On a robotic camera head, this part joins the tilt drive's turning flange to the two tubes that carry the roll drive and camera. From the flange's face and axis: a pilot 20 mm across stands 6 mm proud, and six M3 threads, which start 6 mm behind the face under clearance holes, lie on a 43 mm circle at 0, 45, 135, 180, 225 and 315°. The tubes are 19 mm across and straight here, 60 mm apart, square to the axis and centred on it, in a plane 30 mm out. Thin leads come through the axis in an 8 mm tube and must pass on. The camera side weighs about 75 N, centred 121 mm beyond the tubes' plane, and the drive gives up to 13 N m. The tubes must slide for adjustment, then hold fast. Stay within 50 mm of the flange. Studio use, twelve a year.

The tubes must not tip under 75 × 0.121 = 9 N m, so the bracket grips them over a long length: a block 84 mm square and 25 mm thick, with 19.2 mm bores right through. A round boss, 54 mm across and 17.5 mm high, carries it out from the flange. The whole ends 42.5 mm out.

Each end has its own clamp. A 5 mm slit runs between the two bores, 22 mm deep, and a 4 mm relief cut across its root frees the jaw, which then hangs only on the thin walls outside the tubes, 2.4 to 3 mm thick. Two M4 screws per end close it on both tubes at once.

The flange's pilot centres the bracket, and six M3 screws, sunk until 7 mm of metal remains under their heads, share 13 N m at about 100 N each. A 12 mm hole passes the leads. 6061 is milled from a block, then tumbled, because hands and cables touch its edges.

CAD program (OpenSCAD, mm):

```openscad
// Tilt bracket. The flange's face is at z = 26, and z points away from the drive; the tubes lie along x.

$fn = 96;
eps = 0.1;

DRUM_D = 84;
OUTPUT_Z = 26;
LUG_T = 25;
ARM_D = 19;
ARM_PITCH = 60;
ARM_PLAY = 0.2;
// a relief cut across the slit's root frees the clamp's jaw
SLIT = 5;
SLIT_DEPTH = 22;
RELIEF = 4;
RELIEF_HALF = 37;
WAVE_INNER_PCD = 43;
FLANGE_PILOT = 20;
FLANGE_PILOT_H = 6;
OUTPUT_GRIP = 7;
OUTPUT_ANGLES = [0, 45, 135, 180, 225, 315];
BRACKET_Z = 56;
BRACKET_SCREWS = [for (x = [-33, 33], y = [-12, 12]) [x, y]];
CLEARANCE = [[2.5, 2.9], [3, 3.4], [4, 4.5], [5, 5.5], [6, 6.6], [8, 9], [10, 11]];
COUNTERBORE = [[3, 6.5], [4, 8], [5, 10], [6, 11], [8, 15], [10, 18]];
LEAD_IN = 0.5;

OUTPUT_HOLES = [for (angle = OUTPUT_ANGLES) WAVE_INNER_PCD / 2 * [cos(angle), sin(angle)]];
ARM_BORE = ARM_D + ARM_PLAY;
BRACKET_RELIEF = DRUM_D / 2 - SLIT_DEPTH + RELIEF / 2;

low = BRACKET_Z - LUG_T / 2;
top = BRACKET_Z + LUG_T / 2;

// Places on a level face that looks up, or down.
module at_height(z, points, way = 1) {
    for (p = points)
        translate([p[0], p[1], z])
            rotate([way > 0 ? 0 : 180, 0, 0])
                children();
}

// A cutter for a round hole down from z = 0, through steps [diameter, depth].
module sink(steps) {
    rotate_extrude()
        polygon(concat(
            [[0, eps], [steps[0][0] / 2, eps]],
            [for (s = steps) [s[0] / 2, -s[1]]],
            [[0, -steps[len(steps) - 1][1]]]
        ));
}

// A bore that fits, with a lead-in.
module seat(d, depth) {
    sink([[d + 2 * LEAD_IN, 0], [d, LEAD_IN], [d, depth]]);
}

module counterbored(size, bore, depth) {
    clearance = lookup(size, CLEARANCE);
    sink([[lookup(size, COUNTERBORE), bore], [clearance, bore], [clearance, depth]]);
}

// Pilot, cable way and screw holes of a piece that sits on the drive's flange.
module output_seat(top) {
    at_height(OUTPUT_Z, [[0, 0]], -1)
        sink([
            [FLANGE_PILOT + 2 * LEAD_IN, 0],
            [FLANGE_PILOT, LEAD_IN],
            [FLANGE_PILOT, FLANGE_PILOT_H + 1],
            [12, FLANGE_PILOT_H + 1],
            [12, top - OUTPUT_Z + eps]
        ]);
    at_height(top, OUTPUT_HOLES)
        counterbored(3, top - OUTPUT_Z - OUTPUT_GRIP, top - OUTPUT_Z + eps);
}

// One side's tube bores, slit and relief, on +x.
module clamp() {
    for (y = [-1, 1])
        translate([DRUM_D / 2, y * ARM_PITCH / 2, BRACKET_Z])
            rotate([0, 90, 0])
                seat(ARM_BORE, DRUM_D / 2 + eps);

    // the clamps' slits
    translate([DRUM_D / 2, 0, BRACKET_Z])
        cube([2 * SLIT_DEPTH, ARM_PITCH, SLIT], center = true);

    translate([BRACKET_RELIEF, 0, BRACKET_Z + SLIT / 2 - eps])
        linear_extrude((LUG_T - SLIT) / 2 + 2 * eps)
            hull()
                for (y = [-1, 1])
                    translate([0, y * RELIEF_HALF])
                        circle(d = RELIEF);
}

difference() {
    union() {
        translate([-DRUM_D / 2, -DRUM_D / 2, low])
            cube([DRUM_D, DRUM_D, LUG_T]);
        translate([0, 0, OUTPUT_Z])
            cylinder(r = 27, h = low - OUTPUT_Z + eps);
    }

    clamp();
    mirror([1, 0, 0])
        clamp();

    output_seat(top);
    at_height(top, BRACKET_SCREWS)
        counterbored(4, 4.5, LUG_T / 2);
    // tapped through
    at_height(low, BRACKET_SCREWS, -1)
        sink([[4, LUG_T / 2]]);
}
```
